Water for a robot's mop runs through a shallow open channel moulded in an ABS plate. A cover must turn it into a closed pipe. Coordinates are x right and y forward from the robot's middle, in mm.

- Channel: 2 wide, with flat lands 1.6 wide on both sides, all at one level. It starts at (82, -79.5), runs to the middle and forks twice, ending at x ±35 and ±105, y -86.5; its foremost run is at y -72.5.
- Two pegs, 1.8 in diameter, stand at (±95, -76).
- Water enters from above at (82, -79.5), through a foam ring 10 across that rests on the cover.
- From the lands to the robot's underside there are 2.9 of height, of which the squeezed foam takes 1.4.
- Pressure 0.3 bar; no water may cross from one branch to another.

Quantity: 100,000 a year, never opened again.

Each branch must be sealed along its whole length, so the cover is welded to the lands on both sides of the channel. An energy director 0.4 mm high follows every branch and melts into the lands. ABS welds to the ABS plate.

The water lifts the cover over about 390 mm of channel, 2 mm wide: 780 mm² x 0.03 MPa = 23 N. Spread along two welds, that is only about 0.03 N for each millimetre.

The outline need not follow the forks. A plain rectangle of 215 x 19 mm covers them all, stays stiff and is easy to place. It is 1.5 mm thick, which fills the height that the foam leaves.

Two 2 mm holes fit over the pegs, so the directors meet their lands. A third hole of 2 mm lets the water in, with flat surface round it for the foam ring.

The part in OpenSCAD (millimetres):

```openscad
// Channel lid.

$fn = 96;

UNDER = 12;
PEG_R = 0.9;
SEAL_GAP = 1.4;
WELD_BEAD = 0.4;
DRIP = [82, -79.5];
JET_PITCH = 70;
CHANNEL_PITCH = 7;
CHANNEL_PEG = [95, -76];

CHANNEL_TOP = UNDER - SEAL_GAP - 1.5;
JETS = [for (k = [-3, -1, 1, 3]) [k * JET_PITCH / 2, DRIP[1] - CHANNEL_PITCH]];

x = JETS[3][0];
y = JETS[3][1];
top = CHANNEL_TOP + 1.5;
eps = 0.01;

// A rectangle with rounded corners, grown on all sides.
module rect(x0, x1, y0, y1, by, r) {
    offset(r = r) offset(delta = by - r)
        translate([x0, y0]) square([x1 - x0, y1 - y0]);
}

// From the inlet to the middle, then forked twice, so that the way to each jet is equally long.
// Each run is [x0, x1, y0, y1].
function channel_runs() =
    let (x = DRIP[0], y = DRIP[1], step = CHANNEL_PITCH)
    concat(
        [[x, x, y, y + step], [0, x, y + step, y + step], [0, 0, y, y + step], [-JET_PITCH, JET_PITCH, y, y]],
        [for (at = [-JET_PITCH, JET_PITCH]) [at, at, y - step, y]],
        [for (at = [-JET_PITCH, JET_PITCH]) [at - JET_PITCH / 2, at + JET_PITCH / 2, y - step, y - step]]
    );

// The channel's plan from z0 up to z1, half as wide as given at CHANNEL_TOP
// and widening upward by the draft angle.
module channel_plan(half, z0, z1, draft) {
    low = half + (z0 - CHANNEL_TOP) * tan(draft);
    high = half + (z1 - CHANNEL_TOP) * tan(draft);
    for (run = channel_runs())
        hull()
            for (end = [[run[0], run[2]], [run[1], run[3]]])
                translate([end[0], end[1], z0])
                    linear_extrude(height = z1 - z0, scale = high / low)
                        square(2 * low, center = true);
}

// energy director, which melts into the channel's rim
module weld_bead() {
    tip = CHANNEL_TOP - WELD_BEAD;
    difference() {
        channel_plan(2.1, tip, CHANNEL_TOP + eps, 30);
        channel_plan(1.5, tip - eps, CHANNEL_TOP + 2 * eps, -30);
    }
}

module hole(r, spot) {
    translate([spot[0], spot[1], CHANNEL_TOP - eps])
        cylinder(r = r, h = top - CHANNEL_TOP + 2 * eps);
}

difference() {
    union() {
        translate([0, 0, CHANNEL_TOP])
            linear_extrude(height = top - CHANNEL_TOP)
                rect(-x, x, y, y + 2 * CHANNEL_PITCH, 2.6, 2);
        weld_bead();
    }
    hole(1, DRIP);
    for (s = [-1, 1])
        hole(PEG_R + 0.1, [s * CHANNEL_PEG[0], CHANNEL_PEG[1]]);
}
```
